Two finger and thumb grips release the lock on each arm of a folding drone, one at either end of a sliding cross pin. Design the grip. It sits against the flat end, 4.28 mm across, of a chamfered 4.88 mm pin, and is held by an M2.5 × 8 cap screw whose head is 4.5 mm across and 2.5 mm high. The screw should reach 4 mm into the pin. The pin ends 0.2 mm outside a flat wall and slides along a slot 5 mm wide in it; the grips also keep the pin from slipping out endways. The user draws both grips sideways by 6 mm, with up to about 12 N on each. They should be easy to spot, and nothing should snag on the screw. Outdoor use, 2,400 a year.

A finger pulls sideways on this piece, so it needs a waist to keep the finger from slipping off. I make it a spool 9 mm across and 8 mm long, with a 7 mm waist between two flanges. The inner flange is wider than the 5 mm slot, so it holds the pin endways. The flanks slope at 45°, which an ordinary pointed turning tool can cut.

The screw's head sits in a cup 5.2 mm across and 4 mm deep, 1.5 mm below the outer face, so it can't catch on anything. The floor under it is 4 mm thick, which leaves 4 mm of the screw for the pin. Around the cup the waist still has a 0.9 mm wall, enough for 12 N.

The knob is turned, drilled and parted off from 6061-T6 bar, then faced. Red anodising makes it easy to find.

CAD program (CadQuery, mm):

```python
"""Lock knob."""

import cadquery as cq

CLEAR = {2: 2.2, 2.5: 2.8, 3: 3.2, 4: 4.2}
LEAD_IN = 0.3
KNOB_D, KNOB_L, KNOB_WAIST_D, KNOB_FLANGE, KNOB_CUP_D, KNOB_CUP_DEPTH = 9, 8, 7, 1.5, 5.2, 4


def knob_profile():
    """A spool with 45 degree flanks, from the face on the pin outward."""
    r, waist = KNOB_D / 2, KNOB_WAIST_D / 2
    half = [(r - LEAD_IN, 0), (r, LEAD_IN), (r, KNOB_FLANGE), (waist, KNOB_FLANGE + r - waist)]
    return half + [(x, KNOB_L - z) for x, z in reversed(half)]


knob = (
    cq.Workplane("XZ")
    .polyline([(0, 0), *knob_profile(), (0, KNOB_L)])
    .close()
    .revolve(360, (0, 0, 0), (0, 1, 0))
    .faces(">Z")
    .workplane(origin=(0, 0, KNOB_L))
    .cboreHole(CLEAR[2.5], KNOB_CUP_D, KNOB_CUP_DEPTH)
)

result = knob
```
